This is the line or neutral pin of a 20 A plug: 120,000 a year, two to a cord.

Take y = 0 at the plug's rim. The standard wants a flat pin 5×2 mm, standing 15 mm out of a cavity floor at y 19.5, and it must spread spring contacts that close to less than 2 mm. A rigid plastic housing is moulded round the pin from y 20.1 to 25, and that alone must hold it against 60 N along the axis, in or out. Behind the housing it takes a stranded copper wire of 3.31 mm², about 2.4 mm across. The joining tool can reach y 26 to 30, and the metal should end before y 33. The neighbouring pin's axis is 13 mm away and the earth pin's 10.3 mm; keep 3 mm between bare metal. Dry indoor air, current on all day.

One piece avoids a joint between pin and wire terminal. C260 brass conducts well and can be cold formed from wire, which suits 120,000 a year and wastes little metal. Nickel plating protects the contact surface.

The blade runs from y 4.5 to 22. All four sides of its tip are bevelled over 1.2 mm, down to about 0.6 mm thick, so it opens the springs gradually. A round flange, 7 mm across and 1 mm thick, sits inside the housing. 60 N on its rear face, the smaller one at about 25 mm², is 2.4 MPa on the plastic.

The barrel is 4.2 mm outside with a 2.6 mm bore and a small bell mouth for the strands. It ends at y 31. Crimping turns 4 mm of it into a hexagon and presses the strands to 81% of their area. With the same flange on both neighbours, the gaps are 6 mm and 3.3 mm.

CAD program (FreeCAD, mm):

```python
"""Blade."""

from math import cos, pi, radians, sin, sqrt, tan

import FreeCAD as App
import Part
from FreeCAD import Vector

BLADE_T = 2
BLADE_W = 5
BLADE_L = 15
CAVITY_L = 19.5
TIP_L, TIP_SIDE, TIP_ANGLE = 1.2, 1, 30
FLANGE_D, FLANGE_Y, FLANGE_T = 7, 22, 1
BARREL_D, BARREL_BORE, BORE_Y, BARREL_END, BELL = 4.2, 2.6, 25.4, 31, 0.3
PLUG_CRIMP_Y, CRIMP_L, CRIMP_BORE = 26, 4, 1.85  # the hexagon leaves the strands 81% of their area

ORIGIN = Vector(0, 0, 0)
Y_AXIS = Vector(0, 1, 0)


def polygon_face(points):
    return Part.Face(Part.makePolygon(points + points[:1]))


def blade_profile(width, length):
    """The blade's outline as (r, y), from its tip round to the floor of the barrel, before the flats are formed."""
    tip, flange, barrel, bore = CAVITY_L - length, FLANGE_D / 2, BARREL_D / 2, BARREL_BORE / 2
    point = width / 2 - TIP_SIDE
    return [(0, tip), (point, tip), (flange, tip + (flange - point) * TIP_L / TIP_SIDE),
            (flange, FLANGE_Y + FLANGE_T), (barrel, FLANGE_Y + FLANGE_T),
            (barrel, BARREL_END), (bore + BELL, BARREL_END), (bore, BARREL_END - BELL), (bore, BORE_Y), (0, BORE_Y)]


def make_blade(crimped=True, width=BLADE_W, length=BLADE_L):
    tip, top = CAVITY_L - length, BLADE_T / 2
    profile = polygon_face([Vector(r, y, 0) for r, y in blade_profile(width, length)])
    part = profile.revolve(ORIGIN, Y_AXIS, 360)
    flats = Part.makeCylinder(FLANGE_D, FLANGE_Y, ORIGIN, Y_AXIS).cut(
        Part.makeBox(width, FLANGE_Y, BLADE_T, Vector(-width / 2, 0, -top))
    )
    part = part.cut(flats)
    bevel = polygon_face([
        Vector(-width, tip, top),
        Vector(-width, tip, top - TIP_L * tan(radians(TIP_ANGLE))),
        Vector(-width, tip + TIP_L, top),
    ]).extrude(Vector(2 * width, 0, 0))
    part = part.cut(bevel).cut(bevel.mirror(ORIGIN, Vector(0, 0, 1)))
    if crimped:  # to a hexagon that holds the barrel's metal
        area = pi / 4 * (BARREL_D**2 - BARREL_BORE**2 + CRIMP_BORE**2)
        radius = sqrt(area / (3 * sin(radians(60))))
        start = Vector(0, PLUG_CRIMP_Y, 0)
        part = part.cut(Part.makeCylinder(BARREL_D, CRIMP_L, start, Y_AXIS))
        corners = [
            Vector(radius * cos(radians(a)), PLUG_CRIMP_Y, radius * sin(radians(a)))
            for a in range(0, 360, 60)
        ]
        crimp = polygon_face(corners).extrude(Vector(0, CRIMP_L, 0))
        crimp = crimp.cut(Part.makeCylinder(CRIMP_BORE / 2, CRIMP_L, start, Y_AXIS))
        part = part.fuse(crimp)
    return part.removeSplitter()


result = make_blade()
Part.show(result)
```
